Wanted: the wall that closes one end of a delivery robot's cargo space.

- The opening is 680 mm wide and 500 mm high, between aluminium posts and rails. All four have a slot facing the opening, 8.2 mm wide and 7.5 mm deep.
- The wall is lowered between the posts from above, before the top rail goes on, and must come out the same way.
- Light goods lean on it and knock it. Heavy ones are strapped to the floor.
- It may warm by 30 K after assembly and must not bow or jam.
- Every gram counts, as two people lift the robot.
- It is used indoors, and the surface is wiped clean.
- Eight are needed a year.

Low weight and a wide flat span call for a hollow sheet. Black twin-wall PP, 8 mm thick with 0.5 mm skins and webs about 10 mm apart, weighs 1.2 kg/m², or 0.43 kg for the wall. Along its flutes it is about fifty times as stiff as a solid 1.5 mm sheet of much the same weight. The flutes run across the 680 mm width.

At 8 mm it fills the 8.2 mm slots, so it needs no edging or screws and is simply sawn to a rectangle.

The size comes from the slots. They allow 695 × 515 mm; the sheet is 691 × 513 mm. Over 30 K, PP outgrows the aluminium by about 2.6 mm in width and 1.9 mm in height, which the 4 and 2 mm of room take up, in height only just. Even pushed fully to one side, the sheet still reaches 3.5 mm into the opposite slot.

CAD program (CadQuery, mm):

```python
"""Upper end panel."""

import cadquery as cq

CLEAR_X = 680  # between the posts
CARGO_H = 500
PANEL_END_BITE = 5.5
TWIN_T, TWIN_SKIN, TWIN_WEB, TWIN_PITCH, TWIN_BITE = 8, 0.5, 0.5, 10, 6.5  # twin-wall sheet of 1.2 kg a m2 for the cargo box, flutes lengthwise; it fills the slot


def twin_section(opening):
    """Two skins and the webs between them, seen along the flutes."""
    wide = opening + 2 * TWIN_BITE
    flutes = round(wide / TWIN_PITCH)
    pitch = (wide - TWIN_WEB) / flutes
    return (
        cq.Sketch()
        .rect(wide, TWIN_T)
        .rarray(pitch, 1, flutes, 1)
        .rect(pitch - TWIN_WEB, TWIN_T - 2 * TWIN_SKIN, mode="s")
        .reset()
    )


def twin_panel(length, opening):
    """The twin-wall sheet for an opening, about its middle plane; the flutes run along X."""
    half = length / 2 + PANEL_END_BITE
    return (
        cq.Workplane("YZ")
        .workplane(offset=-half)
        .placeSketch(twin_section(opening))
        .extrude(2 * half)
    )


result = twin_panel(CLEAR_X, CARGO_H)
```
